At the outer end of a lifting arm, a head carrying the forearm pivots on one horizontal pin. The forearm can stand square to the arm and then tries to roll the head over. Positions are from the head's middle plane.

- Head plates: inner faces at ±64 mm, each 12 thick; holes reamed to suit, close fit.
- Arm boss between them with two full-complement needle bearings, centres at ±48.6, 20 wide. The needles run directly on the pin.
- Bearings available for 25 or 35 mm pins, 59 or 83 kN static.
- Load: 27 kN on each bearing, in opposite directions, reversing as the forearm swings.
- Motion: 55° of rocking, greased.
- The pin must be held endwise and come out for service.
- 40 a year.

Needles that run on the pin need a hard, ground surface. Hardened shaft bar comes with one, so nothing but the ends is worked.

The two bearing loads form a couple of 27 × 97.2 = 2,620 N m, which the plates, 140 mm apart at their middles, hold with 18.7 kN each. At a bearing's centre the pin bends with 18.7 × 21.4 = 400 N m. On 35 mm that is 95 MPa; on 25 mm it would be 261, reversing. I take 35, which also brings the 83 kN bearing.

The pin is 152 mm long, flush with the plates' outer faces. Each end has a 1 mm chamfer and an M10 thread 20 mm deep for a washer and bolt that hold it endwise. The drilled holes stop just short of the bearings' centres, where bending is greatest.

The part in CadQuery (millimetres):

```python
"""Head pin."""

import cadquery as cq

PITCH = {4: 0.7, 5: 0.8, 6: 1, 8: 1.25, 10: 1.5, 12: 1.75, 16: 2, 20: 2.5}
HEAD_PIN_D = 35
HEAD_IN = 64
HEAD_T = 12
HEAD_PIN_L = 2 * (HEAD_IN + HEAD_T)


def tapped(d, depth, z):
    """A blind thread, drilled three pitches deeper."""
    drill = d - PITCH[d]
    bottom = z + depth + 3 * PITCH[d]
    return (
        cq.Workplane("XZ")
        .polyline([
            (0, z),
            (d / 2, z),
            (d / 2, z + depth),
            (drill / 2, z + depth),
            (drill / 2, bottom),
            (0, bottom + 0.3 * drill),
        ])
        .close()
        .revolve(360, (0, 0), (0, 1))
    )


def pin(length, d):
    body = (
        cq.Workplane("XY")
        .circle(d / 2)
        .extrude(length / 2, both=True)
        .faces("<Z or >Z")
        .edges()
        .chamfer(1)
    )
    depth = min(20, length / 2 - 10)
    thread = tapped(10, depth, -length / 2)
    return body.cut(thread).cut(thread.mirror("XY"))


result = pin(HEAD_PIN_L, HEAD_PIN_D)
```
